Behind a 26 mm round opening in a robot's forearm lie the plugs of the wrist motors, and the opening needs a removable cover. The forearm is a tube of 90 mm outside diameter. Measured from the tube's elbow end, the opening's centre is at 31 mm. At 8 mm there are M3 screws that already hold the tube to its end piece, two of them 45° to either side of the opening; they may be used with slightly longer screws. The cover only keeps fingers and dust off, indoors, and should stand out as little as possible since the arm works close to people and benches. Four covers a year will do.

With no load to carry, 1 mm sheet is enough. It is 5052, which rolls without cracking, laser-cut flat with its two holes and then rolled to the tube's 45 mm radius. It adds only 1 mm to the arm, plus the screw heads.

The screws decide the width. The opening itself spans only about 17° to either side, but the existing M3 screws sit at 45°, so the sheet wraps 120° and leaves 15°, or 12 mm, beyond each hole. Using those screws avoids extra threads in a thin tube.

Along the arm it runs from the tube's end to 48 mm, 4 mm past the opening. That far edge has no screw and is held only by the sheet's own curve. Left square, the two corners on this free edge could scratch a hand or catch a sleeve as the arm moves. So all four of the sheet's corners are rounded to 5 mm in the flat cut, and the edges are deburred before rolling.

The model, in build123d:

```python
"""Forearm hatch."""

import math
from build123d import *

LEAD_IN = 0.5
CLEARANCE = {2: 2.4, 2.5: 2.9, 3: 3.4, 4: 4.5, 5: 5.5, 6: 6.6, 8: 9, 10: 11}
FOREARM_D = 90
CUFF_LAP = 16
HATCH_L = 48
HATCH_ARC = 120
HATCH_T = 1
HATCH_CORNER = 5
CUFF_RADIALS = (45, 135, 225, 315)


def polar(radius, angle, z=0):
    return Vector(radius * math.cos(math.radians(angle)), radius * math.sin(math.radians(angle)), z)


SHARP = "only deburred"


def broken(steps, edge=LEAD_IN):
    """The outline (diameter, z) of a turned piece, as (radius, z) with its square outside corners chamfered, but for those that are marked SHARP."""
    points = [Vector(d / 2, z) for d, z, *_ in steps]
    sense = math.copysign(1, sum(a.cross(b).Z for a, b in zip(points, points[1:] + points[:1])))
    out = []
    for step, before, here, after in zip(steps, points[-1:] + points, points, points[1:] + points[:1]):
        a, b = before - here, after - here
        size = math.floor(10 * min(edge, a.length / 4, b.length / 4) + 1e-6) / 10
        square = abs(a.dot(b)) < 1e-6 and b.cross(a).Z * sense > 0 and here.X > 0 and SHARP not in step
        out += [here + a.normalized() * size, here + b.normalized() * size] if square and size else [here]
    return [(round(p.X, 4), round(p.Y, 4)) for p in out]


def section(steps, edge=LEAD_IN):
    """The half section of a turned piece, to revolve about z."""
    return Face(Wire.make_polygon([(r, 0, z) for r, z in broken(steps, edge)]))


def cut(spots, way, steps):
    """Takes a turned shape (diameter, depth) out of the piece at each spot, going in along way."""
    tool = Solid.revolve(section(steps, 0), 360, Axis.Z)
    add([Plane(spot, z_dir=way) * tool for spot in spots], mode=Mode.SUBTRACT)


def through(spots, way, d, depth):
    cut(spots, way, [(0, 0), (d, 0), (d, depth), (0, depth)])


def radials(angles, d, z):
    """Spots round a cylinder, each with its way in."""
    return [([polar(d / 2, a, z)], polar(-1, a)) for a in angles]


with BuildPart() as part:
    with BuildSketch(Plane.XZ.rotated((0, 0, 180 - HATCH_ARC / 2))):
        with Locations((FOREARM_D / 2, 0)):
            Rectangle(HATCH_T, HATCH_L, align=Align.MIN)
    revolve(axis=Axis.Z, revolution_arc=HATCH_ARC)
    fillet(part.edges().group_by(SortBy.LENGTH)[0], HATCH_CORNER)  # cut in the flat; all edges are deburred before rolling
    for spots, way in radials(CUFF_RADIALS[1:3], FOREARM_D + 2 * HATCH_T, CUFF_LAP / 2):
        through(spots, way, CLEARANCE[3], 2 * HATCH_T)

result = part.part
```
